This piece joins a cart wheel's rim to its bearings. Two per cart makes 6,000 a year. Work from the wheel's middle plane.

- Rim: two 1.5 mm steel discs, back to back on the middle plane, with a 50.2 mm hole.
- Bearings: two sealed ball bearings, 20 x 42 x 12 mm. Their outer faces lie 24 mm either side of the plane.
- A loose spacer, 25 mm outside and 24 ±0.03 long, sits between the inner rings. An axle nut clamps rings and spacer together, and this must not load the balls sideways.
- Inner rings are 27 mm outside and turn relative to this piece.

Load is 220 N radially, three times that over kerbs. Wet, gritty yards.

The bearings need true, round seats and the rim needs something to weld to. A turned mild steel ring gives both.

It is 50 mm across and 48 long. Each end has a seat 12 mm deep, bored 41.98 mm for a light press on the 42 mm outer ring, with about 4 mm of wall around it. The rim is welded on at the middle, some 10 mm from either seat, so the weld's heat pulls less on the bores.

The shoulders behind the seats are 24 ±0.04 mm apart to match the spacer. If they were much further apart, the axle nut would preload the balls; if much closer together, pressing in the second bearing would.

A 36 mm relief, 1 mm deep, keeps the inner rings off the shoulder. Between the reliefs the bore is 28 mm, which holds the 25 mm spacer roughly in line until the axle goes through. The seats are masked for painting.

CAD program (FreeCAD, mm):

```python
"""Hub."""

import FreeCAD as App
import Part
from FreeCAD import Vector

HUB_D, HUB_L = 50, 48
HUB_BORE, HUB_RELIEF = 28, 36  # the bore keeps the spacer in line; the relief clears the inner rings
BEARING_D = 42
BEARING_W = 12
BEARING_FIT = 0.02
SPACER_L = HUB_L - 2 * BEARING_W


def turned(outline):
    """A round piece from its (radius, z) outline."""
    points = [Vector(r, 0, z) for r, z in outline]
    face = Part.Face(Part.makePolygon(points + points[:1]))
    return face.revolve(Vector(0, 0, 0), Vector(0, 0, 1), 360)


def seat_outline():
    seat, end, floor = (BEARING_D - BEARING_FIT) / 2, HUB_L / 2, SPACER_L / 2
    return [(seat + 0.5, end), (seat, end - 0.5), (seat, floor), (HUB_RELIEF / 2, floor), (HUB_RELIEF / 2, floor - 1), (HUB_BORE / 2, floor - 1)]


half = [(HUB_D / 2, HUB_L / 2 - 0.5), (HUB_D / 2 - 0.5, HUB_L / 2), *seat_outline()]

result = turned(half + [(r, -z) for r, z in half[::-1]])
Part.show(result)
```
